- Caps the rear end of one stator tooth, carries the coil's turns round it and holds the coil's two terminals.
- Datum: end face of the steel stack, outward positive; x runs from the motor axis along the tooth.
- Tooth 3.8 mm wide from x = 14.2 to 21.3; tip 5.8 mm wide from x = 13.4; yoke to x = 24, with a 1.3 mm square hole at x = 22. The next teeth follow at ±30°.
- Coil: 55 turns of 0.45 mm wire, wound tight. Film liners stand 2.5 mm out of the stack beside the tooth.
- Terminals: two 0.8 × 7 mm pins at x = 22.1, y = ±2.2. The wire is wrapped round them and soldered.
- Circuit board: underside at 8.7 mm, 1.6 mm thick, 1.1 mm pin holes and a 1.6 mm notch at x = 22.3.
- Keep outside radius 13.4 and inside radius 23.9.
- Winding up to 130 °C. 60,000 a year.

I mould PA6-GF30 round the two pins. It is stiff enough for a tight winding, and each pin's waist locks it in.

A saddle 3.7 mm high carries the wire. Its sides are straight for 2.5 mm, where the liners stand, and then round off at 1.2 mm so the wire bends gently. It is cored from below to 1.1 mm walls against sink marks.

The cheeks keep the turns in: 5.5 mm high at the bore, 7.1 mm at the yoke. Two legs straddle the tooth's tip, and a 1.34 mm peg bites in the 1.3 mm hole, so the cap stays on until the coil holds it.

Between the pins a post seats the board at 8.7 mm, which leaves 1.6 mm of height for three wraps of wire. The guide on the post reaches 1 mm higher than the pins. It enters the board's notch first and leads all pins to their holes.

CAD program (build123d, mm):

```python
"""Terminal insulator."""

from functools import cache
from math import cos, radians, tan
from build123d import *

UP = (Align.CENTER, Align.CENTER, Align.MIN)
DRAFT = 1
LEAD_IN = 0.5
EDGE_BREAK = 0.3
TEETH = 12
TOOTH_PITCH = 360 / TEETH
TOOTH_W = 3.8
TIP_W = 5.8
TIP_X = 14.2
YOKE_X = 21.3
PEG_X = 22
PEG_H = 1.5
PEG_W = 1.34
PEG_R = 0.3
TIP_LEG_H = 1.5
LINER_OUT = 2.5
SADDLE_R = 1.2
CHEEK_DRAFT = 0.5
SADDLE_WALL = 1.1
SADDLE_H = LINER_OUT + SADDLE_R
CHEEK_BORE, CHEEK_OD, INNER_CHEEK_H, OUTER_CHEEK_H, OUTER_CHEEK_W = 27, 46.4, 5.5, 7.1, 10.6
POST_X, POST_SIZE, WRAP_H, GUIDE_D, GUIDE_H = 22.3, (1.6, 2.4), 1.6, 1.45, 3.4  # the board's seat, and its guide, which is higher than the pins
TERMINAL_X, TERMINAL_Y, TERMINAL_D, TERMINAL_L, TERMINAL_SUNK, TERMINAL_WAIST_D = 22.1, 2.2, 0.8, 7, 3, 0.6


def ring(outside, bore, z0, z1):
    with BuildPart() as tube:
        with BuildSketch(Plane.XY.offset(z0)):
            Circle(outside / 2)
            if bore:
                Circle(bore / 2, mode=Mode.SUBTRACT)
        extrude(amount=z1 - z0)
    return tube.part


def drafted(outline, z0, z1, angle=DRAFT, end_r=0):
    """A prism that has the outline at z0 and narrows toward z1, where its edge may be rounded."""
    with BuildPart() as prism:
        with BuildSketch(Plane.XY.offset(z0)):
            add(outline)
        extrude(amount=z1 - z0, dir=(0, 0, 1))
        walls = prism.faces().filter_by(Plane.XY, reverse=True)
        draft(walls, Plane((0, 0, z0), z_dir=(0, 0, z1 - z0)), angle)
        if end_r:
            fillet(prism.faces().sort_by(Axis.Z)[-1 if z1 > z0 else 0].edges(), end_r)
    return prism.part


TERMINALS = [(TERMINAL_X, side * TERMINAL_Y) for side in (1, -1)]  # start and finish of a coil
TERMINAL_SEATS = [Pos(x, y, OUTER_CHEEK_H - TERMINAL_SUNK) for x, y in TERMINALS]


def seam_y(x, gap):
    """The line that runs at that gap from the plane between two segments."""
    half = radians(TOOTH_PITCH / 2)
    return x * tan(half) - gap / cos(half)


def saddle_room():
    with BuildSketch() as outline:
        with Locations(((TIP_X + YOKE_X) / 2, 0)):
            SlotOverall(YOKE_X - TIP_X - SADDLE_WALL, TOOTH_W - 2 * SADDLE_WALL)
    return drafted(outline.sketch, 0, SADDLE_H - SADDLE_WALL, DRAFT, EDGE_BREAK)


@cache
def make_end_insulator():
    """A saddle for the wire between two cheeks, which back the liners' ends. Two legs straddle the tooth's tip, and a peg grips in the yoke.
    The gate lies on the peg's end, so that its vestige stands free in the stack's hole."""
    with BuildSketch() as inner:
        Polygon(*[(x, side * seam_y(x, 0.05)) for x, side in ((TIP_X / 2, -1), (TIP_X, -1), (TIP_X, 1), (TIP_X / 2, 1))], align=None)
        Circle(CHEEK_BORE / 2, mode=Mode.SUBTRACT)
    with BuildSketch() as legs:
        add(inner.sketch)
        Rectangle(CHEEK_OD, TIP_W, mode=Mode.SUBTRACT)
    with BuildSketch() as outer:
        with Locations((YOKE_X, 0)):
            Rectangle(YOKE_X, OUTER_CHEEK_W, align=(Align.MIN, Align.CENTER))
        Circle(CHEEK_OD / 2, mode=Mode.INTERSECT)
        fillet(outer.vertices().filter_by(lambda v: abs(v.Y) > 1), EDGE_BREAK)
    with BuildSketch() as peg:
        with Locations((PEG_X, 0)):
            RectangleRounded(PEG_W, PEG_W, PEG_R)
    with BuildPart() as insulator:
        with BuildSketch(Plane.YZ.offset(TIP_X - EDGE_BREAK)) as saddle:
            Trapezoid(TOOTH_W, SADDLE_H, 90 - CHEEK_DRAFT, align=(Align.CENTER, Align.MIN))
            fillet(saddle.vertices().group_by(Axis.Y)[-1], SADDLE_R)
        extrude(amount=YOKE_X - TIP_X + 2 * EDGE_BREAK)
        add(drafted(inner.sketch, 0, INNER_CHEEK_H, CHEEK_DRAFT))
        add(drafted(outer.sketch, 0, OUTER_CHEEK_H, CHEEK_DRAFT))
        add([drafted(leg, 0, -TIP_LEG_H) for leg in legs.faces()])
        add(drafted(peg.sketch, 0, -PEG_H, CHEEK_DRAFT, 0.2))
        add(saddle_room(), mode=Mode.SUBTRACT)
    return insulator.part


@cache
def make_terminal_insulator():
    """The insulator of the rear end: its outer cheek is moulded round two terminal pins, and between them seats and guides the board."""
    with BuildSketch() as post:
        with Locations((POST_X, 0)):
            RectangleRounded(POST_SIZE[0] - 0.1, POST_SIZE[1], EDGE_BREAK)
    with BuildSketch() as guide:
        with Locations((POST_X, 0)):
            Circle(GUIDE_D / 2)
    top = OUTER_CHEEK_H + WRAP_H
    with BuildPart() as insulator:
        add(make_end_insulator())
        add(drafted(post.sketch, OUTER_CHEEK_H, top, CHEEK_DRAFT))
        add(drafted(guide.sketch, top, top + GUIDE_H, DRAFT, LEAD_IN))
        add([seat * make_terminal_pin() for seat in TERMINAL_SEATS], mode=Mode.SUBTRACT)
    return insulator.part


def make_terminal_pin():
    """Its waist anchors it in the moulding."""
    with BuildPart() as pin:
        Cylinder(TERMINAL_D / 2, TERMINAL_L, align=UP)
        chamfer(pin.edges().filter_by(GeomType.CIRCLE), TERMINAL_D / 4)
        add(ring(2 * TERMINAL_D, TERMINAL_WAIST_D, TERMINAL_SUNK / 3, 2 * TERMINAL_SUNK / 3), mode=Mode.SUBTRACT)
    return pin.part


result = make_terminal_insulator()
```
